A camera in the belly of a toy robot reads infrared dot codes on cards. Design the piece that keeps daylight off its view and fixes its height and its angle. Heights are in mm above the card, on the camera's axis.

- Robot's base: a socket with a 9.75 bore from a seat at 4 up to 9, and a 7.3 hole below the seat. The belly's underside is at 2.1, and nothing may hang below it. The socket's wall has a 1.9 wide keyway cut through it, from 7.4 up, open at the top.
- Camera: a 7 mm barrel whose lens must sit at 7.5. Its 9 × 9 head begins 5.5 above the lens. A key 1.6 wide and 1.2 deep hangs under the head, on the side opposite the socket's keyway.

Foam presses the camera down from above. It is put together by hand from the top, 20,000 times a year.

Height comes first: the shroud stands on the seat at 4 mm and ends at 13 mm, where the camera's head rests. That puts the lens at 7.5 mm with no adjustment.

Black ABS blocks stray light, and injection moulding repeats the 9 mm between the two faces. The mould parts at the top, so the core forms the bore and the keyway.

The body is 9.45 mm across at the seat, 0.3 mm less than its socket. Its bore is 7.3 mm, 0.15 mm clear of the barrel a side. Below the seat a 7 mm nose reaches down to 2.2 mm, just inside the belly, with a 4.8 mm window for the view.

Angle is set by two features. A 1.6 mm rib outside drops into the socket's keyway, and a 1.9 mm slot on the opposite side takes the camera's key. Lead-ins at the nose, the shoulder and the bore's mouth help the hand.

The model, in build123d:

```python
"""Reader shroud. Keeps daylight from the reader, and sets its height above the card."""

from math import radians, tan
from build123d import *

DRAFT = 0.6
LEAD = 0.3  # lead-in of bores, seats and spigots
RIB = 1.2
PLAY = 0.15  # a side, between mouldings
BELLY_Z = 2.1
READER_D = 7
SHROUD_D, SHROUD_NOSE_D, SHROUD_WINDOW_D = 9.6, 7, 4.8
SHROUD_SEAT_Z, SHROUD_TOP, SHROUD_SOCKET_TOP, SHROUD_KEY_W = 4, 13, 9, 1.6


def lean_out(height, angle=DRAFT):
    return abs(height) * tan(radians(angle))


def turned(*points):
    """A body of revolution about z, from (r, z) corners."""
    with BuildPart() as body:
        with BuildSketch(Plane.XZ):
            Polygon(*points, align=None)
        revolve(axis=Axis.Z)
    return body.part


def peg(d, tip, root, lead=0, draft=DRAFT):
    """A drafted boss or core pin, d across at its tip."""
    nose = [(d / 2 - lead, tip), (d / 2, tip + (lead if root > tip else -lead))] if lead else [(d / 2, tip)]
    return turned((0, tip), *nose, (d / 2 + lean_out(root - tip, draft), root), (0, root))


def bore(d, floor, mouth, lead=LEAD):
    """A hole, d across at its floor, with a lead-in at its mouth."""
    r = d / 2 + lean_out(mouth - floor)
    return turned((0, floor), (d / 2, floor), (r, mouth - (lead if mouth > floor else -lead)), (r + lead, mouth), (0, mouth))


def blade(length, width, tip, root, corner=0, lead=0):
    """A drafted rib or pocket, length along x and width along y at its tip."""
    with BuildPart() as rib:
        for z, grow in ((tip, 0), (root, lean_out(root - tip))):
            with BuildSketch(Plane.XY.offset(z)):
                if corner:
                    RectangleRounded(length + 2 * grow, width + 2 * grow, corner + grow)
                else:
                    Rectangle(length + 2 * grow, width + 2 * grow)
        loft(ruled=True)
        if lead:
            chamfer(rib.edges().group_by(Axis.Z)[-1 if tip > root else 0].filter_by(Axis.X), lead)
    return rib.part


nose_z = BELLY_Z + 0.1
with BuildPart() as shroud:
    add(peg(SHROUD_NOSE_D, nose_z, SHROUD_SEAT_Z, LEAD))
    add(peg(SHROUD_D - PLAY, SHROUD_SEAT_Z, SHROUD_TOP, LEAD))
    with Locations((0, SHROUD_D / 2)):
        add(blade(SHROUD_KEY_W, 2 * RIB - LEAD, SHROUD_SOCKET_TOP - RIB, SHROUD_TOP))
    add(bore(READER_D + 2 * PLAY, SHROUD_SEAT_Z + RIB, SHROUD_TOP), mode=Mode.SUBTRACT)
    add(peg(SHROUD_WINDOW_D, nose_z, SHROUD_SEAT_Z + RIB), mode=Mode.SUBTRACT)
    with Locations((0, -SHROUD_D / 2, SHROUD_TOP)):
        Box(SHROUD_KEY_W + 2 * PLAY, 4 * RIB, 2 * SHROUD_KEY_W, mode=Mode.SUBTRACT)

result = shroud.part
```
